Baskets are lifted by hooks that swing on a horizontal shaft. Each hook has two of these arms, side by side. Forty are needed a year.

Datum: the shaft's axis; "outward" is away from the basket's middle.

- Top: a hub with a 31.8 mm spigot on the axis, which must turn with the arm.
- Bottom: a 6.35 mm wire, parallel to the shaft, rests with its underside 262 mm below the axis and exactly plumb. It may arrive 10 mm off to either side.
- A 9.5 x 19 mm bar joins the two arms, centred 25 mm outward and 264 mm down.
- The hook opens by swinging 10.5 degrees outward and must then be clear of the wire.
- The next basket's wire is 103 mm outward. There is 53 mm of room below the seat.
- Worst load: 123 N an arm.
- Wet with washing liquid.

The wire must hang plumb under the shaft, so that the load itself holds the hook shut. The seat is a 90-degree V with a 3.6 mm root radius, which settles the wire 262 mm down. Its mouth accepts a wire centred up to 10 mm outward or 17 mm inward.

The shank runs beside the load line, 14 to 36 mm outward, and leaves the space above the wire free. The toe reaches 22 mm inward. Opening moves it about 48 mm, so it clears the wire, and the shank's lower corner still stays about 18 mm from the next basket.

The arm is laser-cut from 9.5 mm stainless 304, for the wet and for welding to hub and bar. A 32 mm hole fits the spigot. Bending in the shank is 123 x 25 / 769 mm³ = 4 MPa. Below the seat, 18 mm of metal remains.

The part in OpenSCAD (millimetres):

```openscad
// Hook arm.

$fn = 96;

T10 = 9.53;
HOOK_DROP = 262;
HUB_STEP = 32;
HOOK_SHANK = [14, 36];
HOOK_TOE = 22;
HOOK_VEE = 17;
HOOK_SOLE = 18;
eps = 0.01;

function unit(v) = v / norm(v);

// The arc of radius r that rounds corner b between its neighbours a and c.
function corner(a, b, c, r) =
    let (
        u = unit(a - b),
        v = unit(c - b),
        half = acos(u * v) / 2,
        centre = b + unit(u + v) * r / sin(half),
        start = b + u * r / tan(half) - centre,
        from = atan2(start.y, start.x),
        turn = sign(cross(v, u)) * (180 - 2 * half),
        steps = ceil($fn * abs(turn) / 360)
    )
    [for (i = [0 : steps]) centre + r * [cos(from + turn * i / steps), sin(from + turn * i / steps)]];

// A polygon; the third number rounds that corner.
module outline(points) {
    n = len(points);
    flat = [for (p = points) [p.x, p.y]];
    polygon([
        for (i = [0 : n - 1])
            each corner(flat[(i + n - 1) % n], flat[i], flat[(i + 1) % n], points[i][2])
    ]);
}

module disc(d, z0, z1) {
    translate([0, 0, z0]) cylinder(d = d, h = z1 - z0);
}

// The V centres the wire plumb under the shaft, so the load keeps the hook closed.
// Drawn flat: z is the shaft's axis, x points outward and y up.
module hook_arm() {
    inner = HOOK_SHANK[0];
    outer = HOOK_SHANK[1];
    root = -HOOK_DROP - 1.5;
    sole = -HOOK_DROP - HOOK_SOLE;

    difference() {
        linear_extrude(T10)
            outline([
                [-27, 27, 20],
                [-27, -25, 15],
                [inner, -75, 20],
                [inner, root + inner, 5],
                [0, root, 3.6],
                [-HOOK_VEE, root + HOOK_VEE, 2],
                [-HOOK_TOE, root + HOOK_VEE, 2],
                [-HOOK_TOE, sole, 8],
                [outer, sole, 12],
                [outer, 27, 20]
            ]);
        disc(HUB_STEP, -eps, T10 + eps);
    }
}

hook_arm();
```
